Base for a hand-cranked musical movement; 100,000 a year, 10 to 40 °C. Origin: middle of the case floor's top; x right, y rear, z up.

- **Floor:** 2 mm screws from below at (−16.5, −13.5), (−16.5, 15), (23, 7), reaching z 6.2.
- **Drum:** axis along y at x 11.4, z 10.55; 7.7 mm greatest radius, from y −10.2. Rear: a fixed 2.5 mm steel pin; hub thrust at y 17.63. Front: an M3 screw, its lock nut seated at y −18.6.
- **Crank shaft:** 2.4 mm, along x at y 16, z 16.3, laid in from above. Bearings at x −1.8 and 23; a bridge closes them at z 17.55, screwed at (−1.6, 18.8) and (22.8, 13.2).
- **Shaft thrust:** faces at x −8.3 and −3.5.
- **Comb:** underside z 12.2; 2.9 mm screws at (−15.5, 3.2), (−11.5, −3.8).
- **Load:** 45 N at the right bearing.
- **Room:** x ±28, y ±22.

One ABS moulding holds every bearing and seat, so their positions come from one tool. The bores for the drum's pin and screw are drilled afterwards in one jig located in the shaft's bearing slots, which keeps worm and wheel at their distance.

A 1.6 mm deck with a 3.5 mm rim carries drafted uprights. The shaft posts are 3.4 x 9.2 mm at the top, with open slots 2.5 mm wide. At the right post's foot, cored from below against sinking, 45 N x 14.7 mm bends about 45 mm³ of section: 15 MPa, well under ABS's strength of about 40. A brace also ties this post to the nearest floor screw.

The front lug is 6 mm thick, for a long M3 thread in plastic. The rear lug is 2.8 mm thick, with a 2.46 mm bore that grips the pin. A 1.6 mm back wall joins it to both posts. Two 6 mm bosses with a rib through them seat the comb.

The part in CadQuery (millimetres):

```python
"""Bedplate."""

from math import cos, radians, sin, sqrt, tan
import cadquery as cq

PLY = 4
DEPTH = 52
MOUNTS = [(-16.5, -13.5), (-16.5, 15), (23, 7)]  # floor screws
MODULE = 0.25
WHEEL_TEETH = 36
WIRE = 2.4
WORM_D = 3
WHEEL_R = MODULE * WHEEL_TEETH / 2
WORM_R = WORM_D / 2 - MODULE
SHAFT_Y = 16
SHAFT_Z = 20.3
SHAFT_PLAY = 0.1
DRUM_X, DRUM_Y, DRUM_Z = 11.4, 1, SHAFT_Z - WORM_R - WHEEL_R
EDGE_BREAK = 0.2
DRUM_D = 13.2
PIN_H = 0.6
HUB_D = 4.2
BLEND = 0.4
AXLE_D = 2.5
AXLE_GRIP = 0.04
END_PLAY = 0.03
WHEEL_AT = 12.5
WHEEL_L = 5.1
PIVOT_THREAD = 3
HEEL_T = 1.1
TIP_T = 0.25
TIP_RISE, PLUCK = 2.5, 0.2  # the tips' height over the drum's axis, and their overlap with the pins
COMB_X, COMB_TOP = DRUM_X - sqrt((DRUM_D / 2 + PIN_H - PLUCK) ** 2 - TIP_RISE**2), DRUM_Z + TIP_RISE + TIP_T
COMB_Z = COMB_TOP - HEEL_T
SEAT_MID, SEAT_SLANT, SCREW_SPAN = cq.Vector(-18.4, -1.3), 120, 8
SEAT_DIR = cq.Vector(cos(radians(SEAT_SLANT)), sin(radians(SEAT_SLANT)))
COMB_HOLES = [SEAT_MID + SEAT_DIR * (side * SCREW_SPAN / 2) for side in (1, -1)]
DRAFT, BOSS_DRAFT, CORE_TAPER, WALL, RIB = 0.6, 1.5, 0.2, 1.6, 1.2
POST_X, POST_SPAN, POST_W, POST_L, POST_CORNER = 10.6, 24.8, 3.4, 9.2, 1.5
POSTS = [POST_X - POST_SPAN / 2, POST_X + POST_SPAN / 2]
BEARING = WIRE + SHAFT_PLAY
POST_TOP = SHAFT_Z + BEARING / 2
END_X, END_T, END_W, END_NOSE, END_TOP, WEB_T, WEB_TOP = -11.5, 1.5, 4.2, 3.2, 21.5, 1.4, 17.7
CHEEK_W, CHEEK_L, FIN_L, FIN_TOP, BACK_TOP = 0.8, 4.4, 3.1, 18.5, 15
BED_LEFT, BED_RIGHT, BED_FRONT, BED_REAR, BED_CORNER, RIM_H = -23, 26, -21, 21, 3, 3.5
WINDOW, WINDOW_X, CORE_W, CORE_L, CORE_TOP = (25, 21), 6.5, 1.4, 5, 10.5
BRACE_L, BRACE_TOP = 20, 10.5
LUG_D, FRONT_LUG_AT, FRONT_LUG_T = 8, -18.6, 6
REAR_LUG_AT, REAR_LUG_T = WHEEL_AT + WHEEL_L + END_PLAY, 2.8
SEAT_L, SEAT_RIB, SEAT_CORNER, SEAT_BOSS, SEAT_PILOT, SEAT_PILOT_L = 18.2, 2, 0.8, 6, 2.4, 10.5
MOUNT_BOSS, MOUNT_BOSS_H, MOUNT_PILOT = 4.6, 7, 1.7
BRIDGE_SCREWS = [(side * 12.2, -side * 2.8) for side in (-1, 1)]
BRIDGE_PILOT = 1.1
BRIDGE_PILOT_L = 4.5


def rounded_block(length, width, corner, height, taper=0):
    """A block with rounded corners, centred on the origin and standing on XY."""
    outline = cq.Sketch().rect(length, width).vertices().fillet(corner)
    return cq.Workplane("XY").placeSketch(outline).extrude(height, taper=taper)


def tower(x, y, length, width, top, corner=EDGE_BREAK, turn=0):
    """A drafted upright of the bedplate; its sizes hold at its top, whose height counts from the case floor's underside, PLY below the origin."""
    grow = (top - PLY) * tan(radians(DRAFT))
    upright = rounded_block(length + 2 * grow, width + 2 * grow, corner + grow, top - PLY, DRAFT)
    return upright.rotate((0, 0, 0), (0, 0, 1), turn).translate((x, y, 0))


def lug(front, thickness):
    """A round-topped upright on the drum's axis; its thickness holds where the hub or the nut bears."""
    at_top = thickness - (2 * LUG_D + HUB_D) * tan(radians(DRAFT))
    round_top = (
        cq.Workplane("XZ", origin=(DRUM_X, 0, 0))
        .slot2D(2 * (DRUM_Z - PLY) + LUG_D, LUG_D, 90)
        .extrude(DEPTH, both=True)
    )
    return tower(DRUM_X, front + thickness / 2, LUG_D - BLEND, at_top, DRUM_Z + LUG_D).intersect(round_top)


def underside_hollows():
    """What is cored out of the bedplate from below: the thick feet, and the floor screws' pilot holes."""
    hollows = tower(DRUM_X, FRONT_LUG_AT + FRONT_LUG_T / 2, CORE_L, FRONT_LUG_T - 2 * WALL, CORE_TOP, BLEND)
    for x in POSTS:
        hollows = hollows.union(tower(x, SHAFT_Y, CORE_W, CORE_L, CORE_TOP, BLEND))
    pilot = cq.Solid.makeCone(MOUNT_PILOT / 2, (MOUNT_PILOT - CORE_TAPER) / 2, MOUNT_BOSS_H)
    return hollows.union(cq.Workplane("XY").pushPoints(MOUNTS).eachpoint(pilot))


def bedplate_moulding():
    left, right = POSTS
    comb = cq.Vector(COMB_X, DRUM_Y)
    seats, seat_mid = [comb + hole for hole in COMB_HOLES], comb + SEAT_MID
    # Rimmed frame
    length, width = BED_RIGHT - BED_LEFT, BED_REAR - BED_FRONT
    middle = ((BED_LEFT + BED_RIGHT) / 2, (BED_FRONT + BED_REAR) / 2)
    bed = rounded_block(length, width, BED_CORNER, RIM_H, BOSS_DRAFT).translate((*middle, 0))
    inside = rounded_block(length - 2 * WALL, width - 2 * WALL, BED_CORNER - WALL, RIM_H)
    bed = bed.cut(inside.translate((*middle, WALL)))
    # Shaft posts, with a cheek and a fin inside the right one
    for x in POSTS:
        bed = bed.union(tower(x, SHAFT_Y, POST_W, POST_L, POST_TOP, POST_CORNER))
    bed = bed.union(tower(right - POST_W / 2, SHAFT_Y, 2 * CHEEK_W, CHEEK_L, POST_TOP))
    bed = bed.union(tower(right - POST_W / 2, SHAFT_Y, 2 * FIN_L, RIB, FIN_TOP))
    # A brace ties that post to its floor screw against a push on the crank
    bed = bed.union(tower(right - BLEND, SHAFT_Y - BRACE_L / 2, RIB, BRACE_L, BRACE_TOP))
    # End stop, tied to the left post by a web
    bed = bed.union(tower(END_X + END_T / 2, SHAFT_Y, END_T, END_W, END_TOP))
    bed = bed.union(tower(END_X + END_NOSE - RIB, SHAFT_Y, 2 * RIB, RIB, END_TOP))
    bed = bed.union(tower((END_X + left) / 2, SHAFT_Y - RIB, left - END_X - END_T, WEB_T, WEB_TOP))
    # Back wall and drum lugs
    bed = bed.union(tower(POST_X, REAR_LUG_AT + REAR_LUG_T / 2, POST_SPAN, WALL, BACK_TOP))
    bed = bed.union(lug(FRONT_LUG_AT, FRONT_LUG_T)).union(lug(REAR_LUG_AT, REAR_LUG_T))
    # Comb seat and mounting bosses
    bed = bed.union(tower(seat_mid.x, seat_mid.y, SEAT_L, SEAT_RIB, COMB_Z, SEAT_CORNER, SEAT_SLANT))
    for places, across, high in ((seats, SEAT_BOSS, COMB_Z - PLY), (MOUNTS, MOUNT_BOSS, MOUNT_BOSS_H)):
        boss = cq.Solid.makeCone(across / 2 + high * tan(radians(BOSS_DRAFT)), across / 2, high)
        bed = bed.union(cq.Workplane("XY").pushPoints(places).eachpoint(boss))
    # Blend the feet that stand free on the deck
    floors = bed.faces("|Z").filter(lambda face: abs(face.Center().z - WALL) < 0.01).vals()
    deck = max(floors, key=lambda face: face.Area())
    bed = bed.newObject([edge for foot in deck.innerWires() for edge in foot.Edges()]).fillet(BLEND)
    # Window under comb and drum
    bed = bed.cut(rounded_block(*WINDOW, BED_CORNER, WALL).translate((WINDOW_X, 0, 0)))
    bed = bed.cut(underside_hollows())
    # Bearing slots
    bed = bed.cut(
        cq.Workplane("YZ", origin=(POST_X, SHAFT_Y, POST_TOP - PLY))
        .slot2D(2 * BEARING, BEARING, 90)
        .extrude(POST_SPAN / 2 + POST_W, both=True)
    )
    # Pilot holes for the self-tapping screws
    bed = bed.cut(
        cq.Workplane("XY", origin=(POST_X, SHAFT_Y, POST_TOP - PLY))
        .pushPoints(BRIDGE_SCREWS)
        .circle(BRIDGE_PILOT / 2)
        .extrude(-BRIDGE_PILOT_L)
    )
    pilot = cq.Solid.makeCone((SEAT_PILOT - CORE_TAPER) / 2, SEAT_PILOT / 2, SEAT_PILOT_L)
    return bed.cut(
        cq.Workplane("XY")
        .pushPoints(seats)
        .eachpoint(pilot)
        .translate((0, 0, COMB_Z - PLY - SEAT_PILOT_L))
    )


# reamed at the rear, tapped in front
axle = cq.Workplane("XZ", origin=(DRUM_X, 0, DRUM_Z - PLY))
result = (
    bedplate_moulding()
    .cut(axle.circle((AXLE_D - AXLE_GRIP) / 2).extrude(-BED_REAR))
    .cut(axle.circle(PIVOT_THREAD / 2).extrude(-BED_FRONT))
)
```
